This cover keeps fingers and splinters off a planer's drive belt, and comes off whenever the belt is changed.

Positions are (x back, height above sole), and depths run outward from the flat face it sits on. The pulleys are 26 mm across at (213, 28) and 20 mm at (308, 67). Both end at depth 20, and the belt adds 2 mm round them. Between the belt's runs, at (232.5, 33), stands a post 8.5 mm across and 15.5 high, tapped M5. The belt passes 7.9 mm from its axis. A 4 mm pin stands 2.5 mm proud at (187.5, 24).

Uncut timber reaches 2 mm above the sole right beside the tool. The belt space should be able to breathe, but a 12 mm finger must not get in. The tool may fall on this side from 1 m. Volume is 12,000 a year.

One screw is enough if something else stops the cover from turning. The post takes an M5 screw, and a notch 4.4 mm wide in the cover's edge fits over the pin.

I die cast it in aluminium A380, which takes knocks better than a thin moulding. The closest fit is the notch's, with 0.4 mm of play at its mouth and, through its draft, 0.25 mm near the pin's tip, so it is used as cast and painted. Walls and roof are 2 mm thick, with 2 degrees of draft and rounded edges. It is 23 mm high, so the roof's inside clears the pulleys by 1 mm.

The outline follows the two pulleys and keeps its lower edge above the uncut timber. Inside, a boss 8.8 mm across at its tip comes down to the post and leaves about 3.5 mm to the belt. Its recess outside takes a large washer, which spreads the screw's load. Five slots, 21.5 mm long and 4 mm wide, let air through but no finger.

The model, in CadQuery:

```python
"""Belt cover."""

import math
import cadquery as cq

BELT_COVER = [(188, 3.5, 10), (223, 3, 80), (280, 23.5, 200), (326, 49, 15), (327.5, 68, 25), (313, 92, 10), (246, 66.5, 300), (188.5, 37.5, 10)]
BELT_COVER_H, BELT_SCREW, BELT_PIN = 23, (232.5, 33), (187.5, 24)
SLOT_AT, SLOT_ANGLE, SLOT_ARC, SLOT_STEP, SLOT_SIZE = (257, 58), 24.5, 1000, 1.48, (21.5, 4)


def tan(degrees):
    return math.tan(math.radians(degrees))


def outline(corners, inset=0, z=0):
    """The rounded outline at height z, its sides moved in by inset."""
    points = [cq.Vector(x, y) for x, y, _ in corners]
    ways = [(b - a).normalized() for a, b in zip(points, points[1:] + points[:1])]
    turns = []
    for k, (_, _, r) in enumerate(corners):
        a, b = ways[k - 1], ways[k]
        p = points[k] + (b - a) * (inset / a.cross(b).z)
        t = (r - inset) * math.tan(a.getAngle(b) / 2)
        turns.append((p - a * t, p + b * t))
    first = turns[0][1]
    profile = cq.Workplane("XY", origin=(0, 0, z)).moveTo(first.x, first.y)
    for start, end in turns[1:] + turns[:1]:
        profile = profile.lineTo(start.x, start.y).tangentArcPoint((end.x, end.y), relative=False)
    return profile.close().val()


def block(corners, z0, z1, draft=1.5, inset=0):
    """The outline at z0, narrowing toward z1."""
    levels = (z0, inset), (z1, inset + abs(z1 - z0) * tan(draft))
    return cq.Workplane(obj=cq.Solid.makeLoft([outline(corners, i, z) for z, i in levels], True))


def peg(at, d, z0, z1, draft=1.5):
    """A round boss or hole, d across at z0, narrowing toward z1."""
    h = abs(z1 - z0)
    return cq.Workplane(
        obj=cq.Solid.makeCone(d / 2, d / 2 - h * tan(draft), h, cq.Vector(*at, z0), cq.Vector(0, 0, z1 - z0))
    )


BELT_BOSS = BELT_COVER_H - 7.5

slots = (
    cq.Workplane("XY", origin=(*SLOT_AT, BELT_COVER_H))
    .transformed(rotate=(0, 0, SLOT_ANGLE))
    .center(0, -SLOT_ARC)
    .polarArray(SLOT_ARC, 90 - 2 * SLOT_STEP, SLOT_STEP, 5, fill=False)
    .slot2D(*SLOT_SIZE, 90)
    .extrude(-3, taper=4)
)

belt_cover_outside = (
    block(BELT_COVER, 0, BELT_COVER_H, 2)
    .faces(">Z").edges().fillet(4)
    .union(block(BELT_COVER, 0, 1.5, 3, -0.8))
    .cut(peg(BELT_SCREW, 18, BELT_COVER_H, BELT_COVER_H - 2, 25))
    .cut(peg(BELT_SCREW, 6, BELT_COVER_H, BELT_BOSS, 2))
    .cut(slots)
)

boss = peg(BELT_SCREW, 18, BELT_COVER_H - 4, BELT_COVER_H, -20).union(peg(BELT_SCREW, 8.8, BELT_BOSS, BELT_COVER_H, -3))
inside = block(BELT_COVER, 0, BELT_COVER_H - 2, 2, 2).faces(">Z").edges().fillet(2).cut(boss)
pin = cq.Workplane("XY", origin=(*BELT_PIN, 0)).rect(8, 4.4).extrude(3, taper=2)

result = belt_cover_outside.cut(inside).cut(pin)
```
